- Side frame of a roller conveyor from which a gripper lifts sacks. 30 a year.
- Datum: x from the robot column's centre, z from the floor.
- Rollers: 20, from x 1,258 at 125 pitch, axis at z 505, tops at 530; M8 screws into their axles.
- Gripper fingers: 24 wide, midway between rollers. They swing in through this frame and dip to z 499.
- Legs: 60 wide, M8 at z 400 and 432. One stands inside the frame at x 1,320, one outside at x 3,588.
- Outside: an upright at x 2,820.5 (M8 at z 404, 434) and guide posts at x 2,633 and 3,258 (M8 at z 420).
- Load: 1 kN, spread along the frame. Nothing may rise above the rollers.

The frame must hold every roller, yet be open between them. So its upper edge is a comb: 54 mm teeth carry the axles, and 71 mm notches pass a 24 mm finger with 23.5 each side. The notches end at z 450, 49 below the fingertips' lowest point.

That leaves a web only 70 high for the 2,268 span. A flange folded inward along the bottom stiffens it. The moment is about 280 N m, and at the upright's screw holes the stress is some 70 N/mm², which S235 takes.

It is one 4 mm sheet, laser cut with all its holes, then folded once and powder coated. The flange stops short of the inner leg, which would otherwise foul it. The teeth end at z 525, under the roller tops, and have corners of 2 mm where sacks and hands pass. A second row of holes, at z 478, is spare: the opposite frame has none to match, so no roller can lie there.

CAD program (FreeCAD, mm):

```python
"""Conveyor near frame."""

import math
import FreeCAD as App
import Part
from FreeCAD import Vector

CLEAR = {3: 3.4, 4: 4.5, 5: 5.5, 6: 6.6, 8: 9, 10: 11, 12: 13.5, 16: 17.5, 20: 22}
EDGE_BREAK = 0.3  # ground on the cut edges that a hand meets; small pieces are tumbled instead


def grid(xs, ys):
    return [(x, y) for x in xs for y in ys]


FINGER_PITCH = 125
CONVEYOR_T = 4
CONVEYOR_X = (1233, 3658)
CONVEYOR_LOW = 380
NOTCH_Z = 450
TOOTH_W = 54
ROLLERS = [1258 + k * FINGER_PITCH for k in range(20)]
ROLLER_Z = 505
SPARE_HOLE_Z = 478
NEAR_TOP = 525
TOOTH_CORNER = 2
LEG_W = 60
TALL_LEG_X = 3588
SHORT_LEG_X = 1320
LEG_BOLTS = [400, 432]
UPRIGHT_X = (ROLLERS[12] + ROLLERS[13]) / 2
UPRIGHT_BOLTS = [404, 434]
POSTS = [ROLLERS[11], ROLLERS[16]]
POST_BOLT_Z = 420


def area(x0, x1, z0, z1, radius=0):
    """A rectangular cutter between limits, through the sheet along Y."""
    box = Part.makeBox(x1 - x0, 80, z1 - z0, Vector(x0, -40, z0))
    if radius:
        box = box.makeFillet(radius, [e for e in box.Edges if e.BoundBox.YLength > 1])
    return box


FRAME_BOLTS = grid([SHORT_LEG_X, TALL_LEG_X], LEG_BOLTS) + grid([UPRIGHT_X], UPRIGHT_BOLTS) + grid(POSTS, [POST_BOLT_Z])
top = NEAR_TOP
t = CONVEYOR_T


def point(y, z):
    return Vector(CONVEYOR_X[0], y, z)


def bend(radius):
    """The middle of a bend's arc in the section."""
    d = radius * math.sqrt(0.5)
    return point(t - d, CONVEYOR_LOW + 2 * t - d)


# the section of the folded sheet
outer = [point(-t, top), point(-t, CONVEYOR_LOW + 2 * t), point(t, CONVEYOR_LOW), point(32, CONVEYOR_LOW)]
inner = [point(32, CONVEYOR_LOW + t), point(t, CONVEYOR_LOW + t), point(0, CONVEYOR_LOW + 2 * t), point(0, top)]
section = Part.Wire([
    Part.LineSegment(outer[0], outer[1]).toShape(),
    Part.Arc(outer[1], bend(2 * t), outer[2]).toShape(),
    Part.LineSegment(outer[2], outer[3]).toShape(),
    Part.LineSegment(outer[3], inner[0]).toShape(),
    Part.LineSegment(inner[0], inner[1]).toShape(),
    Part.Arc(inner[1], bend(t), inner[2]).toShape(),
    Part.LineSegment(inner[2], inner[3]).toShape(),
    Part.LineSegment(inner[3], outer[0]).toShape(),
])
frame = Part.Face(section).extrude(Vector(CONVEYOR_X[1] - CONVEYOR_X[0], 0, 0))

cuts = [area(CONVEYOR_X[0], SHORT_LEG_X + LEG_W, CONVEYOR_LOW, CONVEYOR_LOW + 2 * t + 2)]  # the flange ends short of the inner leg
# notches for the fingers
for x in ROLLERS[:-1]:
    cuts.append(area(x + TOOTH_W / 2, x + FINGER_PITCH - TOOTH_W / 2, NOTCH_Z, top + 10, 5))
for x, z in grid(ROLLERS, [ROLLER_Z, SPARE_HOLE_Z]) + FRAME_BOLTS:
    cuts.append(Part.makeCylinder(CLEAR[8] / 2, 80, Vector(x, -40, z), Vector(0, 1, 0)))
frame = frame.cut(cuts).Solids[0]

# the upper corners of the teeth
corners = [e for e in frame.Edges if e.CenterOfMass.z > top - 0.01 and abs(e.Length - t) < 0.01]
frame = frame.makeFillet(TOOTH_CORNER, corners)

# A chamfer along the sheet's outline and slots, on both faces. Round holes stay square, for screws and clinch nuts.
sharp = []
for e in frame.Edges:
    across = abs(e.Length - t) < 0.01
    bend_line = e.Length > 2000 and e.CenterOfMass.y < 31
    if not (e.isClosed() or across or bend_line):
        sharp.append(e)
frame = frame.makeChamfer(EDGE_BREAK, sharp)

result = frame
Part.show(result)
```
